Please design the part that locks a motor's rear bearing in its bracket, so that the shaft can't shift toward the encoder. Datum is the bracket's rear face, z rearward.

The bearing's outer ring is 28 mm across, with its inside edge at 24 mm, and stands 0.15 mm proud of the datum. Its inner ring, 17.1 mm across, turns, and so does a Ø15 hub that rests on it and passes rearward. The bracket has M2.5 threads at radius 18.2 mm, at 60°, 180° and 300°; the screws are tightened to 0.1 N m. Thrust from the shaft is 138 N rearward.

An encoder housing limits the room to radius 22 mm, less three posts Ø4.8 at radius 21.3 mm (30°, 150°, 270°). An M3 earth screw with a Ø6 washer stands there too, at radius 20 mm and 90°. Live leads pass at z 3.4 mm, at 0° from radius 15 to 20.3 mm. The space must stay free of dust. Number needed: 60,000 a year.

Only the outer ring may be touched, so the part is a flat ring with a 24 mm hole, well clear of the turning hub. Three lobes, 7 mm wide, reach out between the posts to the screws and end at radius 21.7 mm. The ring's edge clears the earth screw's washer by 1.3 mm.

Each screw gives about 0.1 / (0.2 × 0.0025) = 200 N, so the three clamp with 600 N against 138 N of thrust. Because the bearing stands proud, the lobes bridge a 0.15 mm gap and bend. At a lobe's root the moment is 200 N × 2.5 mm, and in 2 mm sheet that makes about 107 MPa. The ring midway between the lobes sees more. The bearing supports it only out to radius 13.7 mm, where its 0.3 mm chamfer starts, so each screw tips its third of the ring with 200 N × 4.5 mm = 900 N mm. The two ends of that third each take 900 / (2 × sin 60°) = 520 N mm, which makes about 211 MPa in a section of 3.7 × 2 mm. DX51D has no guaranteed yield point, and at 140 MPa this section would fold at 518 N mm. The ring would then take a slight set, until the lobes' tips land on the bracket, 0.15 mm away. Even if the ring itself gave no help, each screw would still press on the bearing with 200 N × 3.5 / 8 = 87.5 N, and the three with about 260 N against 138 N. Sheet of 1 mm would see four times the stress and surely yield.

Galvanised DX51D is pierced and blanked in one die, with R2 fillets at the roots of the lobes. Tumbling takes off the burrs, which could otherwise get into the bearing or the encoder. The plate's rear face lies at z 2.15, 1.2 mm short of the leads. The screws' pan heads, 2.1 mm high, reach past the leads' level, but stand 12 mm to the side of them.

CAD program (FreeCAD, mm):

```python
"""Bearing retainer. z = 0 is its front face, which lies on the bearing, 0.15 mm behind the bracket's rear face."""

import FreeCAD as App
import Part
from FreeCAD import Vector
from math import asin, cos, degrees, radians, sin, sqrt

LIP_HOLE = 24
RETAINER_T, RETAINER_D, RETAINER_LOBE, RETAINER_HOLE = 2, 31.4, 7, 2.9
RETAINER_R, RETAINER_ANGLES = 18.2, (60, 180, 300)
FILLET_R = 2


def polar(r, angle):
    return Vector(r * cos(radians(angle)), r * sin(radians(angle)), 0)


RETAINER_SPOTS = [polar(RETAINER_R, a) for a in RETAINER_ANGLES]

# One third of the outline, with its lobe along +x: fillet, lobe, fillet, rim
rim_r = RETAINER_D / 2
half = RETAINER_LOBE / 2
fillet_y = half + FILLET_R
fillet_x = sqrt((rim_r + FILLET_R) ** 2 - fillet_y ** 2)
rim_angle = degrees(asin(fillet_y / (rim_r + FILLET_R)))

# The middle of the fillet's arc lies halfway between its two tangent points
to_middle = (Vector(0, -1, 0) - polar(1, rim_angle)).normalize()
middle = Vector(fillet_x, fillet_y, 0) + to_middle * FILLET_R

third = [
    Part.Arc(polar(rim_r, -rim_angle), Vector(middle.x, -middle.y, 0), Vector(fillet_x, -half, 0)).toShape(),
    Part.LineSegment(Vector(fillet_x, -half, 0), Vector(RETAINER_R, -half, 0)).toShape(),
    Part.Arc(Vector(RETAINER_R, -half, 0), Vector(RETAINER_R + half, 0, 0), Vector(RETAINER_R, half, 0)).toShape(),
    Part.LineSegment(Vector(RETAINER_R, half, 0), Vector(fillet_x, half, 0)).toShape(),
    Part.Arc(Vector(fillet_x, half, 0), middle, polar(rim_r, rim_angle)).toShape(),
    Part.Arc(polar(rim_r, rim_angle), polar(rim_r, 60), polar(rim_r, 120 - rim_angle)).toShape(),
]
outline = Part.Wire([
    edge.rotated(Vector(0, 0, 0), Vector(0, 0, 1), angle)
    for angle in RETAINER_ANGLES
    for edge in third
])
plate = Part.Face(outline).extrude(Vector(0, 0, RETAINER_T))

plate = plate.cut(Part.makeCylinder(LIP_HOLE / 2, RETAINER_T + 2, Vector(0, 0, -1)))
for spot in RETAINER_SPOTS:
    plate = plate.cut(Part.makeCylinder(RETAINER_HOLE / 2, RETAINER_T + 2, spot - Vector(0, 0, 1)))

result = plate
Part.show(result)
```
